- Closes the underside of a 600 mm indoor busway housing, holds its pressed stack of bars shut and leads off their heat.
- Datum: the stack's underside, at mid-length. The lowest bar lies there in thin film, 56 wide, and runs on past both ends. Stack height varies slightly.
- Side webs: flat, 3 thick, 59 apart. Their lips reach 4 inward, 48.5 below the datum.
- A 2 mm rubber cord seals each seam with a web, for IP54.
- Screw heads on each web, 283 either side of mid-length and 37.5 down: 10.5 across, on 14 mm washers 1.5 thick, 4.8 proud in all.
- End plates seat 300 from mid-length, with sealant behind them.
- A short circuit pushes the cover down with 22 kN. It must not slip, and nothing may pierce the stack. A press holds 25 kN during fixing.
- 2,000 a year, in lengths that vary by job.

The length varies, so I extrude a U in 6063-T6, saw it and powder coat it: one die serves every job.

- **Floor, 4 mm:** 22,000 / 596 = 37 N per mm, over 56 mm between the legs' middles, gives 37 x 56 / 8 / 2.67 = 97 MPa against a yield of 170. At 3 mm it would reach yield.
- **Legs, 3 mm thick:** the U is 47 high and stops 1.5 short of the lips, so the cover finds its height on the stack.
- **Fixing:** eight 6 mm rivet holes, reamed through leg and web together under the press. Screws in clearance holes could slip. Each rivet takes 22,000 / 8 = 2.75 kN on average.
- **Seams:** grooves 1.6 deep squeeze the cords by a fifth. A 2.5 mm radius inside each corner thickens the metal behind them.
- **Screw heads:** 12 mm holes, recessed 16 x 1.8 on the web side for the washers.
- **Ends:** 2 mm short of the end plates, for sealant. A 0.5 mm bevel keeps the sawn edge off the film.

The model, in OpenSCAD:

```openscad
// Bottom cover, drawn upside down: z = 0 is the stack's underside, and +z points down in the housing.
// The heights of holes count from the stack's middle, 13.5 above that datum.

$fn = 96;

HOUSING_L = 600;
LEG_T = 3;  // of the covers
FLOOR_T = 4;  // of the covers
FLOOR_BEVEL = 0.5;  // deep, across the bottom cover's ends: it keeps the sawn edges off the lowest bar's film
COVER_H = 47;  // as extruded: the legs end 1.5 short of the lips, so the covers find their height on the pressed stack
HAUNCH_R = 2.5;  // between floor and leg, behind the seal's groove
PROFILE_R = 0.5;  // corners of the extrusions
RIVET_HOLE = 6;  // reamed through web and leg together while the press holds the stack, so that the covers can't slip back
RIVET_Z = 26;
LOW_RIVET_SPAN = 175;  // the middle pair of a bottom row
CORNER_RIVET_SPAN = 465;  // its first and its last
CORNER_RIVET_Z = 48;
LIVE_COUNT = 4;  // three phases and a full neutral
BAR_W = 55;
BAR_T = 5;
EARTH_T = 3;  // of the earth bar, on top of the stack
BAR_LEAD_ANGLE = 30;  // of the bevels across the cover's ends
TURN_T = 0.125;  // a turn of class B polyester film, or a half-lapped pass of tape
FILM_TURNS = 4;  // of a live bar's sleeve
EDGE_ROOM = 1.5;  // between the insulated bars and each web
GROOVE_W = 2.8;
GROOVE_DEPTH = 1.6;  // squeezes the cord by a fifth
GROOVE_R = 0.4;
GROOVE_Z = 2.4;  // from the cover's face on the stack; the cord's ends meet the sealant
END_GAP = 2;  // covers and webs end short of the end plates, and sealant fills the gap
BLOCK_L = 34;
BLOCK_ROWS = 102;  // between the upper and the lower screws on a web
HEAD_HOLE = 12;  // in the cover's leg, open over the whole head of a screw on the web
WASHER_SEAT_D = 16;  // behind it, for the conical washer that bears on the web
WASHER_SEAT_DEPTH = 1.8;
FILM_T = FILM_TURNS * TURN_T;
STACK_PITCH = BAR_T + 2 * FILM_T;
STACK_H = LIVE_COUNT * STACK_PITCH + EARTH_T;
ROOM_W = BAR_W + 2 * (FILM_T + EDGE_ROOM);
COVER_L = HOUSING_L - 2 * END_GAP;
TROUGH_W = ROOM_W - 2 * LEG_T;
BLOCK_REACH = HOUSING_L - BLOCK_L;
HEAD_HOLES = [for (end = [-1, 1]) [end * BLOCK_REACH / 2, BLOCK_ROWS / 2, HEAD_HOLE]];
BOTTOM_RIVET_HOLES = [
    for (row = [[LOW_RIVET_SPAN, RIVET_Z], [CORNER_RIVET_SPAN, CORNER_RIVET_Z]], end = [-1, 1])
        [end * row[0] / 2, row[1], RIVET_HOLE]
];
BOTTOM_HOLES = concat(BOTTOM_RIVET_HOLES, HEAD_HOLES);
eps = 0.01;

module round_corners(r) {
    offset(r = r) offset(delta = -r) children();
}

// The floor presses the stack on z = 0, and has a groove in each edge for a seam seal.
module cover_profile() {
    round_corners(GROOVE_R)
        difference() {
            round_corners(PROFILE_R)
                difference() {
                    translate([-ROOM_W / 2, 0])
                        square([ROOM_W, COVER_H]);
                    translate([-TROUGH_W / 2, FLOOR_T])
                        round_corners(HAUNCH_R)
                            square([TROUGH_W, COVER_H]);
                }
            for (side = [-1, 1])
                translate([side * ROOM_W / 2, GROOVE_Z])
                    round_corners(GROOVE_R)
                        square([2 * GROOVE_DEPTH, GROOVE_W], center = true);
        }
}

// From the outer face of the leg at +x, inwards.
module leg_hole(y, z, d, depth) {
    translate([ROOM_W / 2 + eps, y, z - STACK_H / 2])
        rotate([0, -90, 0])
            cylinder(d = d, h = depth + eps);
}

// Each leg has the same holes, as seen from outside.
module cover(holes) {
    difference() {
        rotate([90, 0, 0])
            linear_extrude(COVER_L, center = true)
                cover_profile();
        for (turn = [0, 180])
            rotate([0, 0, turn]) {
                for (h = holes)
                    leg_hole(h[0], h[1], h[2], LEG_T + HAUNCH_R);
                for (h = HEAD_HOLES)
                    leg_hole(h[0], h[1], WASHER_SEAT_D, WASHER_SEAT_DEPTH);
            }
    }
}

run = FLOOR_BEVEL / tan(BAR_LEAD_ANGLE);

module end_bevel() {
    rotate([90, 0, 90])
        linear_extrude(2 * ROOM_W, center = true)
            polygon([
                [COVER_L / 2 - 2 * run, -FLOOR_BEVEL],
                [COVER_L / 2 + run, -FLOOR_BEVEL],
                [COVER_L / 2 + run, 2 * FLOOR_BEVEL]
            ]);
}

difference() {
    cover(BOTTOM_HOLES);
    end_bevel();
    mirror([0, 1, 0]) end_bevel();
}
```
